A transformer's laminated core is insulated from its steel clamps, yet must be earthed at exactly one point. This part makes that connection, between the upper yoke and one clamp.

Datum: the top edge of the clamp's back face.

- Yoke: its side lies 2 mm behind the clamp's back. The outermost sheets stand from 21 to 66 mm below the datum.
- A 2 mm pressboard liner fills the space between. It may be cut away locally, and the clamp's studs squeeze everything there.
- Clamp flange: horizontal, reaching 44.5 mm forward, with an M10 bolt at 24.5 mm. A 2 mm washer lies on the flange under this part.
- A board on top of the clamp leaves a window 35 mm wide, ending 44.5 mm forward.
- Duty: it holds the core at earth potential and carries no load current.
- Hot mineral oil; 200 a year, one per transformer.

The connection has to reach into a 2 mm gap and come out under a bolt, so it is an angle bent from copper strip. Copper makes a good contact under pressure, but only on bare metal. The yoke's sheets are coated and varnished, so the outermost one must be rubbed bright where the leg bears, before the strip is clamped; otherwise the core may stay unearthed.

The strip is 2 mm thick, the same as the liner that it replaces. Thinner strip would lie loose in the liner's cut-out; thicker strip would hold the clamp off the liner.

The upright leg reaches 65 mm below the clamp's top. The outermost sheets only begin 21 mm down, so 44 mm of the leg touches them over the strip's 25.4 mm width.

The inner bend radius is 2 mm. With the strip lying on the 2 mm washer, the bend ends level with the clamp's top and clears its square edge.

The flat leg has an 11 mm hole for the M10 bolt and runs 15 mm past its centre, which leaves 5 mm to the end of the window.

The model, in build123d:

```python
"""Core earth. x = 0 is the middle of the core and z = 0 the underside of the flat leg; the brief's datum lies at x = 63.5, z = -2."""

from math import radians, sin, tan
from build123d import *

IN = 25.4
METRIC = {
    5: (8, 3.5, 4.7, 5.3, 10, 1, 5.5),
    6: (10, 4, 5.2, 6.4, 12, 1.6, 6.6),
    8: (13, 5.3, 6.8, 8.4, 16, 1.6, 9),
    10: (16, 6.4, 8.4, 10.5, 20, 2, 11),
    12: (18, 7.5, 10.8, 13, 24, 2.5, 13.5),
    16: (24, 10, 14.8, 17, 30, 3, 17),
}
WASHER_T = {d: row[5] for d, row in METRIC.items()}
CLEAR = {d: row[6] for d, row in METRIC.items()}
PACKETS = [(125, 40), (105, 79), (80, 104), (45, 123)]  # sheet width, build
LINER_T = 2
YOKE_CLAMP_X = PACKETS[-1][1] / 2 + LINER_T
TIE_ROD_X = 88
CORE_EARTH_W, CORE_EARTH_L = IN, 65
Z = Vector(0, 0, 1)
STANDING = (Align.CENTER, Align.CENTER, Align.MIN)
CUT = Mode.SUBTRACT


def course(corners, radii, closed=False):
    """A line through the corners, rounded at each by its radius."""
    stops = []
    for k, (p, r) in enumerate(zip(corners, radii)):
        if not r:
            stops.append([p])
            continue
        back, on = (corners[k - 1] - p).normalized(), (corners[(k + 1) % len(corners)] - p).normalized()
        half = radians(back.get_angle(on)) / 2
        stops.append([p + back * (r / tan(half)), p + (back + on).normalized() * (r / sin(half) - r), p + on * (r / tan(half))])
    edges = []
    for k, stop in enumerate(stops):
        if len(stop) == 3:
            edges.append(Edge.make_three_point_arc(*stop))
        ahead = stops[(k + 1) % len(stops)][0]
        if (closed or k < len(stops) - 1) and (ahead - stop[-1]).length > 1e-6:
            edges.append(Edge.make_line(stop[-1], ahead))
    return Wire(edges)


def outline(points):
    """A sketch through (u, v); a third number rounds that corner."""
    with BuildSketch(mode=Mode.PRIVATE) as sketch:
        add(Face(course([Vector(*p[:2]) for p in points], [sum(p[2:]) for p in points], closed=True)))
    return sketch.sketch


def bent(points, t):
    """The edge view of a strip t thick whose middle runs through (u, v); a third number is the inner radius of a bend."""
    at = [Vector(*p[:2]) for p in points]
    ways = [(b - a).normalized() for a, b in zip(at, at[1:])]
    sides = {1: [], -1: []}
    for k, p in enumerate(points):
        before, after = ways[max(k - 1, 0)], ways[min(k, len(ways) - 1)]
        left = Z.cross(before + after) * (t / 2 / (1 + before.dot(after)))
        for side, edge in sides.items():
            corner = at[k] + left * side
            edge.append((corner.X, corner.Y, *[r + t * (before.cross(after).Z * side < 0) for r in p[2:]]))
    return outline(sides[-1] + sides[1][::-1])


def drill(d, mouths, way, depth):
    with Locations(*[Plane(Vector(*p), z_dir=way).location for p in mouths]):
        Cylinder(d / 2, depth, align=STANDING, mode=CUT)


# The core's only earth: clamped against the upper yoke, and bolted to its clamp
x, half = YOKE_CLAMP_X - LINER_T / 2, LINER_T / 2
with BuildPart() as p:
    extrude(Plane.XZ * bent([(x, -CORE_EARTH_L - WASHER_T[10]), (x, half, LINER_T), (TIE_ROD_X + 15, half)], LINER_T), CORE_EARTH_W / 2, both=True)
    drill(CLEAR[10], [(TIE_ROD_X, 0)], Z, LINER_T)

result = p.part
```
